The top rim of a catering cabinet frames a sunken tray and carries two uprights with a tilting 40 kg head between them; it is splashed and wiped all day, the cook leans on its front edge, and 1,000 are needed a year. With x from the cabinet's middle and y back from the door's face, the cabinet's sides have their outer faces at x ±265 and its back lies at y 800, the control panel's upper lip lies 40 mm below the top face and reaches forward to y -65, and the tray measures 414.4 x 813.4 mm and starts at y -16.2. Each upright's foot covers 57 mm inward from x ±265 and is held from below by M10 bolts at x ±249, y 409 and 569, with 8 mm dowels at y 391 and 587, the bolt forces going into angles beneath, and a cable tube with a 12 x 37 mm bore stands at x -256, y 489.

The angles beneath take the bolt forces, so the rim is only clamped between them and the feet, and 1.2 mm of 304 is enough. It is laser-cut and folded from one sheet, which leaves no seam across the rim.

A window the size of the tray leaves 59 mm at each side, just wider than the 57 mm feet. Skirts 40 mm deep are folded down outside the cabinet's walls and stiffen the rim. The rear edge runs to y 830, so water drips off nearly 30 mm clear of the back. In front, the sheet rolls over a 12 mm inside radius, comfortable to lean on, and the side skirts run forward to close the ends of this nose. Folding alone leaves a 1.8 mm slot between each skirt and the nose's end and a 3 mm bend relief open at each of the four corners. These would let water in and could cut a hand that wipes the top, so they are welded right through and ground flush, as round as the bends beside them. The program draws the rim with these corners closed.

Bolt holes are 11 mm. The dowel holes are only 8.2 mm, because they alone set the two uprights in line. The cable slot matches the tube's bore.

CAD program (build123d, mm):

```python
"""Worktop. The rim of the top, face at z = 0: a rounded nose, skirts, and a window for the tray."""

from build123d import *

SKIN = 1.2
PLATE = 3
CLEAR = {3: 3.4, 4: 4.5, 5: 5.5, 6: 6.6, 8: 9, 10: 11, 12: 13.5}
HALF = 265
SKIRT_Z = 760
TOP_Z = 800
NOSE_Y, NOSE_R, TOP_REAR = -67, 12, 830
TRAY_HALF = 206
TRAY_YS = (-15, 796)
PIVOT_Y = 489
BOLT_Y = 80
BOLT_IN = 16
DOWEL = (8, 20)
DOWEL_Y = 98
DOWEL_PLAY = 0.2
SLOT_X, UPSTAND, UPSTAND_WALL, UPSTAND_R = -256, (15, 40, 50), 1.5, 3                 # a tube keeps water from the worktop's slot
SLOT, SLOT_R = (UPSTAND[0] - 2 * UPSTAND_WALL, UPSTAND[1] - 2 * UPSTAND_WALL), UPSTAND_R - UPSTAND_WALL
BELOW = (Align.CENTER, Align.CENTER, Align.MAX)


def grid(pitch, about=(0, 0)):
    return [(about[0] + i * pitch[0] / 2, about[1] + j * pitch[1] / 2) for i in (-1, 1) for j in (-1, 1)]


def holes(plane, points, d, deep=None):
    """Holes at the points of a plane: through a sheet that lies on it, or so deep behind it."""
    with Locations(*[plane.location * Pos(*q) for q in points]):
        if deep:
            Cylinder(d / 2, deep, align=BELOW, mode=Mode.SUBTRACT)
        else:
            Cylinder(d / 2, 2 * PLATE, mode=Mode.SUBTRACT)


def across(x):
    """The plane at x whose sketch axes are the cabinet's y and z."""
    return Plane.YZ.offset(x)


UPRIGHT_BOLTS = grid((2 * (HALF - BOLT_IN), 2 * BOLT_Y), (0, PIVOT_Y))
UPRIGHT_DOWELS = grid((2 * (HALF - BOLT_IN), 2 * DOWEL_Y), (0, PIVOT_Y))

half, skirt = HALF + SKIN, TOP_Z - SKIRT_Z


def rim_form(inset):
    """The room inside the rim's outer face (inset = 0) or inner face (inset = its thickness). Its corners are welded shut and ground as round as the bends."""
    front, rear, side = NOSE_Y + inset, TOP_REAR - inset, half - inset
    with BuildPart() as form:
        with BuildSketch(across(-side)) as section:
            Polygon((front, -skirt - inset), (rear, -skirt - inset), (rear, -inset), (front, -inset), align=None)
            fillet(section.vertices().group_by(Axis.Y)[-1].sort_by(Axis.X)[0], NOSE_R + SKIN - inset)
        extrude(amount=2 * side)
        bends = [edge for end in form.faces().filter_by(Axis.X) for edge in end.edges() if edge.center().Z > 1 - skirt]
        bends.append(form.edges().filter_by(Axis.X).group_by(Axis.Y)[-1].sort_by(Axis.Z)[-1])
        fillet(bends, 2 * SKIN - inset)
    return form.part


with BuildPart() as top:
    add(rim_form(0))
    add(rim_form(SKIN), mode=Mode.SUBTRACT)
    with BuildSketch():
        with Locations((0, sum(TRAY_YS) / 2)):
            Rectangle(2 * (TRAY_HALF + SKIN), TRAY_YS[1] - TRAY_YS[0] + 2 * SKIN)
        with Locations((SLOT_X, PIVOT_Y)):                  # cable way
            RectangleRounded(*SLOT, SLOT_R)
    extrude(amount=-PLATE, mode=Mode.SUBTRACT)
    holes(Plane.XY, UPRIGHT_BOLTS, CLEAR[10])
    holes(Plane.XY, UPRIGHT_DOWELS, DOWEL[0] + DOWEL_PLAY)

result = top.part
```
